- Swinging gear case that carries one drive wheel of a 3.2 kg floor robot.
- Millimetres from the axle: x forward, y up, z outboard. The wheel (68 diameter) fills z -1 to -17, but is hollow on the arm's side: 54 across down to z -7, save for a ring of 17 bore and 20 outside round the axle, which begins at z -3.
- Pivots on a 4 mm rod at (61, -7); swings down 26°.
- Axle bush 12 × 8 long, from z -6.5. Gear pins of 2 mm at (24, 0) and (44.3, -5.4), feet at z -1.9.
- Gears between z 2.2 and 13; the largest at the axle has an 18.9 tip radius.
- Motor 24.4 × 30.8 at (49.9, 8.5), its face inboard of the gears, with two M3 threads 8.5 from its axis.
- A cover closes the case at z 8.6, with three 2.2 × 6.5 thread-forming screws at (-21, -7.6), (36, -20) and (36, 20).
- Stops: above the axle at y 21.2, and a floor edge that meets a 14.2 radius round the motor.
- At full drop the same radius presses the lever of the drop switch, which comes from inboard and ends at z -22.4.
- A spring pulls 11 N rearward. Its coils end at (55, 28, -22), and its loop lies ahead of them, centred at x 57.
- Wheel load up to 31 N, torque 0.8 N m; hair and dust.
- 200,000 a year.

Three gear centres, a bush, a motor and a pivot must keep their distances, so one moulding holds them all. ABS shrinks little and evenly, which suits the 24, 21 and 15 mm gear centres.

The case follows the gears as a band round three circles. With 1.6 mm walls it leaves about 0.7 mm round the largest gear. Its 21.2 mm radius at the axle is also the upper stop. Between the pivot's bore and the gear room the wall thins to 0.7 mm, at the bore's outer end. This is a weak spot: a sideways push on the wheel tilts the arm, and the rod then bears on the ends of its bore. 10 N at the tyre, 61 mm behind the rod, puts 10 × 61 / 34.6 = 18 N on each end. A collar of 7 mm outside diameter must be added round the bore in the gear room, from z 1.6 to 8.6. It makes the wall 1.2 mm, and clears the gear at (44.3, -5.4), of 12.8 mm tip radius, by 0.5 mm.

A sleeve 26 mm long surrounds the motor, and its round outside lands on the floor edge at full drop. The pivot tube runs 34.6 mm along the rod to resist tilting, and a web ties it to the sleeve.

The bush is pressed into an 11.92 mm seat. The gear pins sit in 1.985 mm seats 3.9 mm deep, short enough to be moulded without draft.

The spring's loop goes over a 4 mm peg on a wall that grows from the sleeve. 11 N at 3.5 mm from the peg's root is about 6 MPa.

The part in CadQuery (millimetres):

```python
"""Right wheel arm."""

import math
import cadquery as cq


def polar(r, angle, about=(0, 0)):
    return about[0] + r * math.cos(math.radians(angle)), about[1] + r * math.sin(math.radians(angle))


SIDES = (1, -1)  # right, left
ORIGIN = (0, 0)
THIN = 1.6
DRAFT = 0.7
PIN_DRAFT = 0.55
SMALL_BOSS = 4.8
SMALL_PILOT = 1.7
PIN_SEAT = 1.985
GRIP = 0.08
LEAD_IN = 0.3
MOTOR_370 = (24.4, 30.8, 6.4, 2, 8, 8.5, 3)
WHEEL_STAGES = [(0.5, 10, 50), (0.7, 13, 47), (0.8, 14, 46)]


def lay_out(stages, directions):
    """Centre of each shaft of a train, from the output back to the motor."""
    shafts = [ORIGIN]
    for (module, pinion, wheel), way in zip(stages[::-1], directions):
        shafts.append(polar(module * (pinion + wheel) / 2, way, shafts[-1]))
    return shafts


ARM_X = 122
WHEEL_WAYS = (0, -15, 68)
_, SLOW_AT, FAST_AT, WHEEL_MOTOR_AT = lay_out(WHEEL_STAGES, WHEEL_WAYS)
ARM_PIVOT = (61, -7)
ROD_D = 4
ARM_LOBES = [(ORIGIN, 21.2), (FAST_AT, 15), (WHEEL_MOTOR_AT, 14.2)]
ARM_SCREWS = [polar(22.3, 200), (36, -20), (36, 20)]
ARM_SPLIT = 8.6
SLEEVE_L = 26
SLEEVE_R = 14.2
PIN_FOOT = -1.9
ARM_HOOK = (55, 28)
WHEEL_SPRING_X = 100
HOOK_PEG = 4


def discs(d, points, z0, z1, draft=DRAFT):
    """Round pegs from z0 to z1, narrowing away from z0."""
    return cq.Workplane("XY", origin=(0, 0, z0)).pushPoints(points).circle(d / 2).extrude(z1 - z0, taper=draft)


def hull(lobes, z0, z1, inset=0):
    """A band round circles (centre, radius) that are listed anticlockwise, narrowing away from z0."""
    pairs = list(zip(lobes, lobes[1:] + lobes[:1]))
    normals = [math.degrees(math.atan2(b[1] - a[1], b[0] - a[0]) - math.acos((ra - rb) / math.dist(a, b))) for (a, ra), (b, rb) in pairs]
    last, r_last = lobes[-1]
    outline = cq.Workplane("XY", origin=(0, 0, z0)).moveTo(*polar(r_last - inset, normals[-1], last))
    for (a, ra), before, after in zip(lobes, normals[-1:] + normals, normals):
        r, sweep = ra - inset, (after - before) % 360
        outline = outline.lineTo(*polar(r, before, a)).threePointArc(polar(r, before + sweep / 2, a), polar(r, after, a))
    return outline.close().extrude(z1 - z0, taper=DRAFT)


def holes(d, points, z0, z1):
    """Cored holes that open at z0; deep ones have draft."""
    return discs(d, points, z0, z1, PIN_DRAFT if abs(z1 - z0) > 4 else 0)


def lead_in(d, points, z, way):
    """A chamfer at the mouth of holes that run from z upward (1) or downward (-1)."""
    return discs(d + 2 * LEAD_IN, points, z, z + way * 1.5 * LEAD_IN, 45)


def motor_screws(motor, at, way):
    """A motor's two screws stand square to the line from its pinion to the next gear."""
    return [polar(motor[5], way + side * 90, at) for side in SIDES]


def right_arm():
    x, y = ARM_HOOK
    arm = (
        hull(ARM_LOBES, 0, ARM_SPLIT)
        .union(discs(SMALL_BOSS, ARM_SCREWS, 0, ARM_SPLIT))
        .union(discs(7.4, [ARM_PIVOT], 0, ARM_SPLIT))
        .cut(hull(ARM_LOBES, ARM_SPLIT, THIN, THIN))
        .union(discs(SMALL_BOSS - 0.2, ARM_SCREWS, THIN, ARM_SPLIT))
    )
    # motor sleeve, pivot tube and spring lever
    web = (
        cq.Workplane("XY", origin=(*ARM_PIVOT, 0))
        .transformed(rotate=(0, 0, 126))
        .center(3.5, 0)
        .rect(7, 2.4)
        .extrude(-SLEEVE_L, taper=PIN_DRAFT)
    )
    peg, shoulder = (x + HOOK_PEG / 2, y), WHEEL_SPRING_X + 3.5 - ARM_X
    lever = (
        cq.Workplane("XY", origin=(x + 0.2, 20, 0))
        .rect(2.8, y - 20, centered=False)
        .extrude(shoulder, taper=PIN_DRAFT)
    )
    arm = (
        arm.union(discs(2 * SLEEVE_R + 0.2, [WHEEL_MOTOR_AT], 0, -SLEEVE_L, PIN_DRAFT))
        .union(discs(7.4, [ARM_PIVOT], 0, -SLEEVE_L, PIN_DRAFT))
        .union(web)
        .union(lever)
        .union(discs(HOOK_PEG + 0.8, [peg], 0, shoulder, PIN_DRAFT))
        .union(discs(HOOK_PEG, [peg], shoulder, -SLEEVE_L, PIN_DRAFT))  # takes the spring's front loop
        .cut(holes(MOTOR_370[0] + 0.6, [WHEEL_MOTOR_AT], -SLEEVE_L, 0))
        .cut(holes(ROD_D + 0.5, [ARM_PIVOT], -SLEEVE_L, -9))
        .cut(holes(ROD_D + 0.5, [ARM_PIVOT], ARM_SPLIT, -9))
    )
    # seats of the bush, the gear pins and the motor
    arm = (
        arm.union(discs(15.4, [ORIGIN], 0, -6.5))
        .cut(discs(12.5, [ORIGIN], THIN, -0.7, 3))
        .cut(discs(12 - GRIP, [ORIGIN], -0.7, -6.5, 0))
    )
    for root, top in ((0, PIN_FOOT - 1), (THIN, THIN + 0.4)):
        arm = arm.union(discs(4.6, [SLOW_AT, FAST_AT], root, top))
    return (
        arm.cut(holes(PIN_SEAT, [SLOW_AT, FAST_AT], THIN + 0.4, PIN_FOOT))
        .cut(lead_in(PIN_SEAT, [SLOW_AT, FAST_AT], THIN + 0.4, -1))
        .cut(holes(MOTOR_370[2] + 0.05, [WHEEL_MOTOR_AT], THIN, 0))
        .cut(holes(3.3, motor_screws(MOTOR_370, WHEEL_MOTOR_AT, WHEEL_WAYS[-1]), THIN, 0))
        .cut(holes(SMALL_PILOT, ARM_SCREWS, ARM_SPLIT, 1.2))
    )


result = right_arm()
```
